- This bracket hangs a gripper jaw's shaft bearing from the side of the gripper's main beam.
- Datum: the beam's side face (y = 0) and the shaft's axis (z = 0).
- Shaft: parallel to the beam, at y = 75 mm.
- Bearing housing: foot upward at z = 36.5 mm, 140 mm across the beam and 38 mm wide, 15 mm thick, with two M10 × 30 screws 105 mm apart and 2 mm washers.
- Beam side: flat from z = −15 to +49 mm.
- Load: 1.1 kN sideways at the shaft, either way, and 0.5 kN down.
- Quick cycles, dust.
- 240 a year.

The housing hangs from its foot, so the bracket is a flat arm above it, welded end-on to the beam. Between the foot at 36.5 mm and the end of the beam's flat at 49 mm there is room for 12 mm plate. That also takes the M10 threads, which reach 13 mm past foot and washer.

The plate is 150 mm long and 40 mm wide, a little more than the housing's foot, which then starts 5 mm from the beam and clears the weld. The sideways pull acts about 42 mm below the plate's middle and bends it with 47 N m. The weakest place is the inner tapped hole, where the downward load adds 26 N m and 30 mm of width remain: about 100 MPa. S235 bears that, but under repeated load the hole and the weld are to be tested.

It is laser-cut and tapped. The pattern is symmetrical, so one piece fits all four places.

The model, in FreeCAD:

```python
"""Stub: a flat plate, its length along y, with the end at y = -75 welded to the beam.

The origin is the middle of its underside, which lies on the housing's foot: y = 75, z = 36.5 from the brief's datum.
"""

import FreeCAD as App
import Part
from FreeCAD import Vector


def both(size, middle=0):
    return (middle - size, middle + size)


UCP205_BOLTS = 105
JAW_Y = 115
HEAD_BEAM_W = 80
STUB_W, STUB_H, STUB_T, STUB_R = 40, 150, 12, 3  # a plate about the origin, on z = 0, with its corner radius
STUB_Y = (HEAD_BEAM_W + STUB_H) / 2
STUB_HOLE_D = 10  # tapped
STUB_HOLES = [(0, y) for y in both(UCP205_BOLTS / 2, JAW_Y - STUB_Y)]


def pad(w, h, r, z0, z1):
    """A rectangle with round corners, between two heights."""
    box = Part.makeBox(w, h, z1 - z0, Vector(-w / 2, -h / 2, z0))
    corners = [e for e in box.Edges if e.BoundBox.ZLength > (z1 - z0) / 2]
    return box.makeFillet(r, corners)


sheet = pad(STUB_W, STUB_H, STUB_R, 0, STUB_T)
for x, y in STUB_HOLES:
    sheet = sheet.cut(Part.makeCylinder(STUB_HOLE_D / 2, STUB_T + 2, Vector(x, y, -1)))

result = sheet
Part.show(result)
```
